- The pivot for a gas spring's lower eye, inside the hull of a tracked machine.
- Datum: the inner face of the hull's side plate, which is 10 mm thick with a 9 mm hole. An M8 × 20 screw comes through from outside.
- Eye: 12 mm wide, bore 10.1 mm, its middle 48 mm from the plate. It must turn freely as the cover opens by 70°.
- An E-clip to DIN 6799, size 8 and 1 mm thick, keeps the eye on.
- The hull's floor is 19 mm below the axis.
- Load: 585 N across the pin, at the eye.
- Damp air when the cover is open; the spring is changed with hand tools.
- 400 a year.

The eye stands well away from the plate, so the screw joint has to resist 585 N × 48 mm = 28 N m. A plain 10 mm pin would have too small a foot. I turn a 24 mm collar that fills the distance. With 10 kN in the screw, its ring of contact, 9 to 23 mm across, starts to open only at about 33 N m, and the collar clears the floor by 7 mm.

The collar is 41.8 mm long and leaves the eye 0.2 mm of play on each side. The 10 mm journal is loaded only 6.2 mm from its root, which makes 37 MPa. Its groove, 8 mm across and 1.3 mm wide, takes the clip, with 3.7 mm of pin beyond.

The M8 thread is 12 mm deep for the 10 mm of screw that comes through. The journal can't be painted, because the eye turns on it, so I use stainless 304 bar.

The model, in FreeCAD:

```python
"""Lower stay pin."""

import math
import FreeCAD as App
import Part
from FreeCAD import Vector

THREAD_PITCH = {3: 0.5, 4: 0.7, 5: 0.8, 6: 1, 8: 1.25, 10: 1.5, 16: 2}
TAP_DRILL = {3: 2.5, 4: 3.3, 5: 4.2, 6: 5, 8: 6.8, 10: 8.5, 16: 14}
LEAD_IN = 0.5
HULL_X = 444
STAY_X = 396
STAY_PIN_D = 10
STAY_THREAD = 12
STAY_EYE = (20, 12)
STAY_PLAY, STAY_GROOVE, STAY_TIP = 0.2, (8, 1.3), 5
LOWER_PIN = (HULL_X, 24, 8)


def rod(d, z0, z1):
    """A cylinder about z between two heights."""
    return Part.makeCylinder(d / 2, z1 - z0, Vector(0, 0, z0))


def drilled_depth(m, depth):
    return depth + 3 * THREAD_PITCH[m]


def tapped(m, depth):
    """A blind thread down from the origin, with its core hole and the drill's point."""
    core, bottom = TAP_DRILL[m], drilled_depth(m, depth)
    point = core / 2 / math.tan(math.radians(59))
    cone = Part.makeCone(0, core / 2, point, Vector(0, 0, -bottom - point))
    return rod(m, -depth, 0).multiFuse([rod(core, -bottom, 0), cone])


def rims(part, *circles):
    """The round edges about z with the given (diameter, height)."""
    return [e for e in part.Edges if isinstance(e.Curve, Part.Circle)
            and any(abs(2 * e.Curve.Radius - d) < 1e-3 and (e.Curve.Center - Vector(0, 0, z)).Length < 1e-3
                    for d, z in circles)]


def stay_collar(wall_x):
    return wall_x - STAY_X - STAY_EYE[1] / 2 - STAY_PLAY


def stay_pin(wall_x, head, m):
    """The pivot of a gas spring, screwed to a wall at z = 0 from the other side."""
    collar = stay_collar(wall_x)
    groove = collar + STAY_EYE[1] + 2 * STAY_PLAY
    pin = rod(head, -collar, 0).multiFuse([
        rod(STAY_PIN_D, -groove, -collar),
        rod(STAY_GROOVE[0], -groove - STAY_GROOVE[1], -groove),
        rod(STAY_PIN_D, -groove - STAY_TIP, -groove - STAY_GROOVE[1]),
    ]).removeSplitter()
    pin = pin.makeChamfer(LEAD_IN, rims(pin, (STAY_PIN_D, -groove - STAY_TIP), (head, 0)))
    return pin.cut(tapped(m, STAY_THREAD))


result = stay_pin(*LOWER_PIN)
Part.show(result)
```
